Each of a toy's four driven rollers needs a grippy surface for hard floors. The datum is the roller's axle, with w along it.

- The acetal hub has a seat of 13.3 mm radius from w 7 to 10.6, with twelve small ribs that stand 0.2 mm proud. A lip of 13.8 mm radius stops the tyre at w 7.
- The fitted tyre should run at 15.5 mm radius, which sets the toy's height and speed.
- A turning shaft passes beside it. Its surface is 15.95 mm from the axle.
- A gear turns above it from w 11.2.
- The whole toy weighs up to 1.5 N. The drive can push with 3.2 N at the tread, so the tyre may slip on the floor but not on its hub.
- Workers fit it by hand, without glue.
- Volume: 400,000 a year.

To hold without glue, the tyre is moulded smaller than its seat and stretched on. Its bore radius is 13.05 mm. That is a stretch of 1.9% on the seat and a little more over the ribs, which bite into the bore and resist turning. Slip at 3.2 N is still to be tested.

TPE gives a rubbery tread from an ordinary injection mould, with no curing time, which suits 400,000 pieces a year.

Stretching also makes the tread grow, by an estimated 0.4 mm. The outside is therefore moulded at 15.1 mm radius to run at 15.5 mm, which leaves 0.45 mm to the passing shaft.

The tyre is 3.6 mm wide, the full length of the seat, and 0.6 mm short of the gear above. Forty-eight cross grooves, 0.4 mm deep, form the tread and leave 1.65 mm of material beneath them. The outer corners are bevelled.

CAD program (build123d, mm):

```python
"""Tyre."""

from build123d import *

TYRE_R = 15.5  # as fitted
TYRE_W0 = 7
TYRE_W1 = 10.6
SEAT_R = 13.3
TYRE_STRETCH = 0.25
TREADS = 48
TREAD_DEEP = 0.4
TYRE_GROWTH = 0.4  # the tyre is drawn as moulded; stretched over the ribs of its seat, its tread grows by this much


def turned(profile):
    """A solid of revolution about z from (radius, z) corners."""
    return Solid.revolve(Face(Wire.make_polygon([(r, 0, z) for r, z in profile])), 360, Axis.Z)


with BuildPart() as tyre:
    hole, tread = SEAT_R - TYRE_STRETCH, TYRE_R - TYRE_GROWTH
    add(turned([(hole, TYRE_W0), (tread - 0.5, TYRE_W0), (tread, TYRE_W0 + 0.6), (tread, TYRE_W1 - 0.6), (tread - 0.5, TYRE_W1), (hole, TYRE_W1)]))
    with BuildSketch(Plane.XY.offset(TYRE_W0)):
        with PolarLocations(tread + 0.55 - TREAD_DEEP, TREADS, 180 / TREADS):
            Circle(0.55)
    extrude(amount=TYRE_W1 - TYRE_W0, mode=Mode.SUBTRACT)

result = tyre.part
```
